On a quadcopter's nose, a soft mount for an action camera has to be held down evenly by three M3 button-head screws. This plate lies between their heads and the mount's 5 mm thick flange. In mm from the craft's centre, x sideways and y aft, the screws are at (±21.5, -181.5) and (0, -146). A boss of the mount rises 3 above the flange and must pass through. Its half-outline is (0, -185.8), (8.4, -185.8), (14.3, -182.4), (14.3, -166.1), (8.3, -160.1), (8.3, -155.2), mirrored about x = 0; its outward corners are rounded to a radius of 1.8, and the inward pair to 2.2. The flange reaches from y -195.5 to -141.5 and to x ±26.5. A 150 g camera loads the mount's bolt, 12 above the flange, with up to 9 N. The screws leave room for about 2.5 of thickness. Make 1,000 a year, as light as is sensible.

Screw heads alone would sink into the soft flange. A stiff ring round the boss spreads their clamp, and 9 N from the camera is a small load for it. I use phenolic laminate 2 mm thick, which is about half as heavy as aluminium and within the screws' length.

The outline follows the flange, so that the clamp reaches its edges. One window clears the boss by about 0.2 mm all round; the boss then stands 1 mm above the plate. The strip ahead of the boss is 3.5 mm wide and lies away from the screws. The three holes are 3.2 mm, enough to line up with threads underneath.

Everything is a straight cut through flat sheet, so it is drilled and routed in one go. Corners are rounded to at least 1 mm, which a 2 mm cutter can follow.

The part in FreeCAD (millimetres):

```python
"""Mount plate."""

import math
import FreeCAD as App
import Part
from FreeCAD import Vector

MOUNT_PLATE_T = 2
M3_HOLE = 3.2
PLATE_R = 2
NOSE_POST = (21.5, -181.5)
NOSE_CENTRE_POST = (0, -146)
MOUNT_OUTLINE = [(0, -189.5), (10, -189.5, 8), (16, -195.5, 1), (24, -190, 8), (26.5, -179), (20, -172, 12), (18.5, -153.5), (11.5, -151), (7.5, -141.5), (0, -141.5)]
MOUNT_BOSS = [(0, -186), (8.5, -186), (14.5, -182.5), (14.5, -166), (8.5, -160), (8.5, -155), (0, -155)]


def both(*points):
    """Each point and its twin on the right side."""
    return [(side * x, y) for x, y in points for side in (1, -1)]


def mirrored(corners):
    return [(-x, *rest) for x, *rest in reversed(corners)]


def whole(half):
    """A left half and its mirror image; a point on the centre line stays only where it is a corner."""
    first = [half[0]] if half[0][1] != half[1][1] else []
    last = [half[-1]] if half[-1][1] != half[-2][1] else []
    return first + half[1:-1] + last + mirrored(half[1:-1])


def outline(corners, radius):
    """A face through the corners, each rounded by its own radius or the common one."""
    points = [Vector(x, y, 0) for x, y, *own in corners]
    radii = [own[0] if own else radius for x, y, *own in corners]
    arcs = []
    for i, (p, r) in enumerate(zip(points, radii)):
        to_previous = (points[i - 1] - p).normalize()
        to_next = (points[(i + 1) % len(points)] - p).normalize()
        inward = (to_previous + to_next).normalize()
        half_angle = to_previous.getAngle(to_next) / 2
        setback = r / math.tan(half_angle)
        middle = p + inward * (r / math.sin(half_angle) - r)
        arcs.append((p + to_previous * setback, middle, p + to_next * setback))
    edges = []
    for i, (start, middle, end) in enumerate(arcs):
        edges.append(Part.Arc(start, middle, end).toShape())
        edges.append(Part.LineSegment(end, arcs[(i + 1) % len(arcs)][0]).toShape())
    return Part.Face(Part.Wire(edges))


NOSE_POSTS = both(NOSE_POST) + [NOSE_CENTRE_POST]

plate = outline(whole(MOUNT_OUTLINE), PLATE_R).extrude(Vector(0, 0, MOUNT_PLATE_T))
plate = plate.cut(outline(whole(MOUNT_BOSS), PLATE_R).extrude(Vector(0, 0, MOUNT_PLATE_T)))
for x, y in NOSE_POSTS:
    plate = plate.cut(Part.makeCylinder(M3_HOLE / 2, MOUNT_PLATE_T, Vector(x, y, 0)))

result = plate
Part.show(result)
```
